On overload, a bimetal in a 600 V DC breaker has to draw the trip lever towards itself, and this part links the two along a channel 2.4 mm wide and 2.7 mm deep. With X along the channel from the cold bimetal's rear face, and heights from the channel's floor, the bimetal fills X 0 to 0.6 above height 3.3 and moves the link up to 3.85 mm towards -X; the lever's paddle, with the breaker on, has its far face near X 20 and its edge at height 3.5, a live solenoid core begins at X 22.5, and a striker passes at height 6.4. The link pulls at most about 2.4 N (two latches x 6 N x friction 0.2), sits against the hot bimetal, must insulate it from the core when the contacts are open, and is made 600,000 times a year.

Heat and voltage choose the material. A metal link would bridge the open contacts, and the bimetal's tip runs hot, so the rod is moulded in PPS with 40% glass, which stays stiff when hot. Its whole profile lies in one plane, 2 mm thick, so it leaves a plain two-part mould without slides.

The bar is 2.7 mm high and passes below both bimetal and paddle. Three upstands do the work:

- **Rear prong:** it stands 0.05 mm behind the bimetal at first, and up to 0.45 mm once the front prong has brought the rod back. The bimetal takes up that gap before the rod moves, but the bend at which the hook meets the paddle stays the same.
- **Front prong:** it leaves 0.4 mm and brings the rod back as the bimetal cools.
- **Hook:** its face is at X 20.7, or 20.3 once the rod has been brought back, just beyond the paddle, so a cold bimetal leaves the lever alone. Its top, at height 5.7, clears the striker by 0.7 mm.

The 1 mm rear prong is the weakest section. Loaded at its very tip it sees 2.4 x 2.8 / 0.33 = 20 MPa, which is low for this plastic.

The model, in OpenSCAD:

```openscad
// Pull rod. An insulating slider: its fork takes the bimetal's tip and its hook draws the trip lever.
// Y is height here. The cold bimetal's rear face is at X -23.4 and the channel's floor at Y -7.5, 0.2 below the rod.

$fn = 96;

POLE = 18;
WALL = 1.5;
SIDE = POLE / 2;
FLOOR = SIDE - WALL;
PLAY = 0.2;
STRIKE_X = -2.7;
STRIP_T = 1;
RUNNER_PATH = [[22, 7.7], [-6.2, 7.7], [-16.5, 23.5], [-20.6, 23.5], [-22.3, 13], [-22.3, 7.5]];
BIMETAL_T = 0.6;
BIMETAL_X = RUNNER_PATH[len(RUNNER_PATH) - 1][0] - STRIP_T / 2 - BIMETAL_T;  // its back
PULL_T = 2;
PULL_Z = [PLAY - FLOOR, -4.6];
HOOK_T = 1.2;

back = BIMETAL_X - 0.05;
front = BIMETAL_X + BIMETAL_T + 2 * PLAY;

module block(x0, y0, x1, y1) {
    translate([x0, y0])
        square([x1 - x0, y1 - y0]);
}

module rod() {
    linear_extrude(height = PULL_T, center = true)
        union() {
            block(back - 1, PULL_Z[0], STRIKE_X + HOOK_T, PULL_Z[1]);
            for (post = [[back - 1, back, -1.8], [front, front + 1, -2.6], [STRIKE_X, STRIKE_X + HOOK_T, -1.8]])
                block(post[0], PULL_Z[0], post[1], post[2]);
        }
}

rod();
```
